This arm is a balance beam: a drive wheel ahead of its pivot, a castor behind. Datum: the pivot axis and the arm's vertical mid-plane.

- Pivot: two flanged bushes, 24 mm outside, 14 long, one from each side.
- Axle: 200 ahead, level with the pivot, 18.5 diameter with flats 8 above and below its axis. It must drop out downward. A loose cap under it has four M6 screws, ±18.5 along and ±8.5 across, drawn up to 5 N m.
- Spring guide: 236 ahead, standing 20 above the pivot, M5 screw from below.
- Rubber stops, 25 diameter: 268 ahead, 36 above and 23 below the pivot. Swing ±3.2 degrees.
- Castor seat: top face 7.5 below the pivot, M6 screws 70 and 96 behind.
- Sideways room: 15.9 outboard, where the brake's plate bears, and 20 inboard.

Standing, the tyre lifts with 280 N, 69 outboard, the castor with 430 N. The castor's swivel axis lies 83 behind and 13 outboard, and its wheel trails 20 from that axis, any way round. 600 a year, indoors.

One straight bar joins all these points, so I mill the arm from aluminium 6061-T6, 31.75 mm wide and 391 long. 

The underside lies 7.5 mm below the pivot, flush with the castor seat. The nose is 20 mm high above the pivot for the spring guide. A boss of 18 mm radius leaves 6 mm of metal round the 24 mm bore.

Beside the boss the beam is 20.5 mm deep. Even the full pivot moment, with the castor's wheel trailing straight back, 430 N × 103 mm = 44 N m, gives only 20 N/mm² there. The tyre's 280 N, 69 mm outboard, also twists it with 19 N m, about 6 N/mm² in shear. The castor, with its wheel swung outboard, twists the 15.5 mm deep tail with 430 N × 33 mm = 14 N m, about 7.5 N/mm².

The axle sits in an 18.6 mm groove, open below, whose roof meets the upper flat. The lower flat stands 0.5 mm proud of the underside, so the cap clamps the axle and not the arm. This bends the 12 mm of metal over the groove, the arm's hardest-worked section. At 5 N m each screw pulls with about 4.2 kN; the two on each side, 13.9 mm from the flat's edge, make 117 N m, about 153 N/mm² against a yield point of 240. The usual 10 N m for an M6 would double that and bend the arm for good, so 5 N m must not be exceeded. Lead-in chamfers of 0.5 mm help bushes and axle in.

The model, in CadQuery:

```python
"""Swing arm."""

import cadquery as cq

CLEAR = {2.5: 2.9, 3: 3.4, 4: 4.5, 5: 5.5, 6: 6.6}  # ISO 273 medium
CASTER_Y = 283
CASTER_H = 68
WHEEL_D = 170
AXLE_Z = WHEEL_D / 2
AXLE_FLATS = 16
SHANK_D = 18.5
ARM_W, PIVOT_Y, PIVOT_Z = 31.75, 200, AXLE_Z
CASTER_SEAT_T = 9.525
SEAT_SCREW_YS = (-13, 13)
ARM_UNDER, ARM_BACK, ARM_BOSS_R, ARM_BLEND, LEAD_IN = CASTER_H + CASTER_SEAT_T - PIVOT_Z, 20, 18, 12, 0.5
ARM_TOP = [(y - PIVOT_Y, z) for y, z in ((-85, ARM_BACK), (30, ARM_BACK), (80, 13), (230, 13), (255, 8), (306, 8))]  # from nose to tail, measured from the pivot
GROOVE_W, GROOVE_Z = SHANK_D + 0.1, AXLE_Z + AXLE_FLATS / 2 - PIVOT_Z
CAP_TAP = 14
CAP_DRILL = 17
CAP_SCREWS = [(x, y) for x in (-8.5, 8.5) for y in (-18.5, 18.5)]
BUSH_OD = 24
SPRING_Y = -36
GUIDE_SCREW = 5


def tap_hole(d, pitch, thread, drilled):
    """What a drill and a tap take from a blind hole that opens at z = 0."""
    core = d - pitch
    points = [(0, 0), (d, 0), (d, thread), (core, thread), (core, drilled), (0, drilled + 0.3 * core)]
    return (
        cq.Workplane("XZ")
        .polyline([(diameter / 2, z) for diameter, z in points])
        .close()
        .revolve(360, (0, 0), (0, 1))
    )


def arm_blank():
    """The arm from the side: the pivot is the origin, and the tail is at +y."""
    nose, tail = ARM_TOP[0][0], ARM_TOP[-1][0]
    boss = cq.Workplane("YZ").circle(ARM_BOSS_R).extrude(ARM_W / 2, both=True)
    return (
        cq.Workplane("YZ")
        .polyline([(nose, ARM_UNDER), (tail, ARM_UNDER), *ARM_TOP[::-1]])
        .close()
        .extrude(ARM_W / 2, both=True)
        .union(boss)
        .edges("|X and (not (<Y or >Y))")
        .fillet(ARM_BLEND)
        .edges("|X and (<Y or >Y)")
        .fillet(2)
    )


half = GROOVE_W / 2
arm = arm_blank().cut(cq.Workplane("YZ").circle(BUSH_OD / 2).extrude(ARM_W, both=True))
arm = (
    arm.edges("%CIRCLE")
    .filter(lambda e: abs(e.radius() - BUSH_OD / 2) < 0.01 and abs(e.Center().y) < 0.01)
    .chamfer(LEAD_IN)
)

flank = [(half + LEAD_IN, ARM_UNDER), (half, ARM_UNDER + LEAD_IN), (half, GROOVE_Z)]
groove = (
    cq.Workplane("YZ", origin=(0, -PIVOT_Y, 0))
    .polyline(flank + [(-y, z) for y, z in flank[::-1]])
    .close()
    .extrude(ARM_W, both=True)
)
arm = arm.cut(groove)

cap_hole = tap_hole(6, 1, CAP_TAP, CAP_DRILL)
for x, y in CAP_SCREWS:
    arm = arm.cut(cap_hole.translate((x, y - PIVOT_Y, ARM_UNDER)))

seat_holes = (
    cq.Workplane("XY")
    .pushPoints([(0, CASTER_Y - PIVOT_Y + y) for y in SEAT_SCREW_YS])
    .circle(6 / 2)
    .extrude(ARM_W, both=True)
)
guide_hole = (
    cq.Workplane("XY")
    .center(0, SPRING_Y - PIVOT_Y)
    .circle(CLEAR[GUIDE_SCREW] / 2)
    .extrude(ARM_W, both=True)
)

result = arm.cut(seat_holes).cut(guide_hole)
```
